A three-wire ribbon leaves a waterproof servo through its end wall. This part must seal it there and take a 20 N pull before the solder joints feel it.

Datum: the ribbon's centre at the wall's outer face. The wall is 2.5 mm thick. Its notch is open at the top, 1.85 mm above the datum, where the next case piece closes it with a lip 0.4 mm wide at the outer face. Behind the lip, a 1 mm rubber cord in a rebate 0.75 mm deep runs across the notch. Inside the wall, the underside of the control board lies at the height of the notch's mouth. The notch is 3.35 mm deep, 5.65 mm wide at the top and 5.25 mm at its floor. Two ribs stand inside the wall, 1.2 mm behind its inner face, at 3.6 mm to each side. The wires are 1.4 mm across, side by side at 1.4 mm pitch, joined by thin webs.

Outside there is water, mud and some oil; the ribbon is bent by hand. We build 30,000 a year.

Sealing a notch with leaning sides needs something soft and oversize, and the oil points to nitrile. The body is 6 × 3.7 mm, so closing the case squeezes it by 0.35 mm in height and by 0.35 to 0.75 mm in width. On top it seals against the cord: there 4.7 mm of rubber shares 4.1 mm of height.

Three 1.2 mm holes grip the 1.4 mm wires, and a 0.5 mm slot between them closes on the webs. That grip both seals the ribbon and takes its pull.

A flange 1.2 mm thick lies behind the wall and stands out 1.2 mm from the body at the sides and below. It stops the grommet from being drawn out, and the two ribs stop it from being pushed in. It has no lap on top, where the control board lies.

Outside, the body runs on for 4 mm to ease the ribbon's bend, with rounded edges. It is compression moulded along the ribbon's direction and parted at the back of the flange. The 20 N pull is still to be tested.

The part in CadQuery (millimetres):

```python
"""Grommet. Its origin lies where the lead passes the end of the case."""

import cadquery as cq

LENGTH = 65
WALL = 1.55
SPIGOT_INSET = WALL + 0.1
SPIGOT_WALL = 0.85
GROMMET_WIDTH, GROMMET_HEIGHT, GROMMET_OUT, GROMMET_BLEND = 6, 3.7, 4, 0.3
GROMMET_FLANGE = 1.2
GROMMET_LAP = 1.2
LEAD_D = 1.4
LEAD_GRIP, LEAD_WEB = 0.1, 0.5  # the grommet grips the ribbon's wires and webs, seals them and takes their pull
INNER_END = LENGTH / 2 - SPIGOT_INSET - SPIGOT_WALL

inner = INNER_END - LENGTH / 2
neck = cq.Workplane("YZ", origin=(inner, 0, 0)).rect(GROMMET_WIDTH, GROMMET_HEIGHT).extrude(-inner)
outer = (
    cq.Workplane("YZ")
    .rect(GROMMET_WIDTH, GROMMET_HEIGHT)
    .extrude(GROMMET_OUT)
    .edges("|X")
    .fillet(GROMMET_BLEND)
    .faces(">X")
    .edges()
    .fillet(GROMMET_BLEND / 2)
)
flange = (
    cq.Workplane("YZ", origin=(inner, 0, -GROMMET_LAP / 2))
    .rect(GROMMET_WIDTH + 2 * GROMMET_LAP, GROMMET_HEIGHT + GROMMET_LAP)
    .extrude(-GROMMET_FLANGE)
)
web = cq.Workplane("YZ").rect(2 * LEAD_D, LEAD_WEB).extrude(2 * GROMMET_OUT, both=True)
lead = (
    cq.Workplane("YZ")
    .rarray(LEAD_D, 1, 3, 1)
    .circle(LEAD_D / 2 - LEAD_GRIP)
    .extrude(2 * GROMMET_OUT, both=True)
    .union(web)
)

result = neck.union(outer).union(flange).cut(lead)
```
